- Guards a block of servo plugs on a robot's controller board. Students plug these in by hand, and a plug turned round or set one pin over must not go on.
- Datum: middle of the pin header, on the board's surface.
- Header body: 7.62 × 27.94 mm, 2.5 mm high. It has 11 rows of three pins at 2.54 mm pitch, with tips at 8.5 mm.
- Plugs: 7.62 × 2.4 mm, one to a row, 14 mm long. Two corners of one broad face have 0.9 mm chamfers.
- A second, equal header stands parallel, 10.1 mm away, and needs the same guard.
- Glued to the board; no load but a misplaced plug.
- 400 a year.

Each plug needs its own pair of key ribs, 22 in all, and each rib is a triangle of 0.8 mm. Resin printing makes such detail, and 400 a year do not pay for a mould.

The shroud is a frame round the header, with 0.15 mm play on each side. Its walls are 1 mm thick. That makes it 9.92 mm wide, and two of them fit side by side at 10.1 mm. The walls are 9 mm high, 0.5 mm above the pins' tips, so a plug that is one pin over lands on a wall first. A 0.4 mm chamfer round the mouth leads good plugs in.

The ribs stand where a plug's chamfers pass, with about 0.18 mm to spare. A plug that is turned round brings its square corners there and stops. The ribs end level with the pins' tips, so it stops before it makes contact.

The part in build123d (millimetres):

```python
"""Header shroud. Its walls keep a plug from going on one pin over; its ribs stand in the plug's chamfers, and refuse one that is turned round."""

from build123d import *

PIN_PITCH = 2.54
HEADER_ROWS = 11
HEADER_H = 2.5
PLUG_T, PLUG_KEY = 2.4, 0.9  # Sanwa Z plug: the two corners of one face are chamfered
SHROUD_WALL, SHROUD_PLAY, SHROUD_H = 1, 0.15, 9


def level(z):
    """Drawn in x and y; the wall rises from z."""
    return Plane.XY.offset(z)


def outline(*corners, mode=Mode.ADD):
    """A polygon of corners (u, v), or (u, v, radius)."""
    points = [Vector(*c[:2]) for c in corners]
    if sum(a.cross(b).Z for a, b in zip(points, points[1:] + points[:1])) < 0:
        return outline(*corners[::-1], mode=mode)
    face = Face(Wire.make_polygon(points))
    for point, corner in zip(points, corners):
        if corner[2:]:
            face = face.fillet_2d(corner[2], [face.vertices().sort_by_distance(point)[0]])
    add(face, mode=mode)


across, along, rib = 3 * PIN_PITCH + 2 * SHROUD_PLAY, HEADER_ROWS * PIN_PITCH + 2 * SHROUD_PLAY, PLUG_KEY - 0.1
with BuildPart() as shroud:
    with BuildSketch():
        Rectangle(across + 2 * SHROUD_WALL, along + 2 * SHROUD_WALL)
        Rectangle(across, along, mode=Mode.SUBTRACT)
    extrude(amount=SHROUD_H)
    chamfer(shroud.faces().sort_by(Axis.Z)[-1].inner_wires()[0].edges(), 0.4)
    with BuildSketch(level(HEADER_H)):
        with GridLocations(0, PIN_PITCH, 1, HEADER_ROWS):
            for k in (-1, 1):
                outline((k * across / 2, PLUG_T / 2), (k * across / 2, PLUG_T / 2 - rib), (k * (across / 2 - rib), PLUG_T / 2))
    extrude(amount=SHROUD_H - HEADER_H - 0.5)

result = shroud.part
```
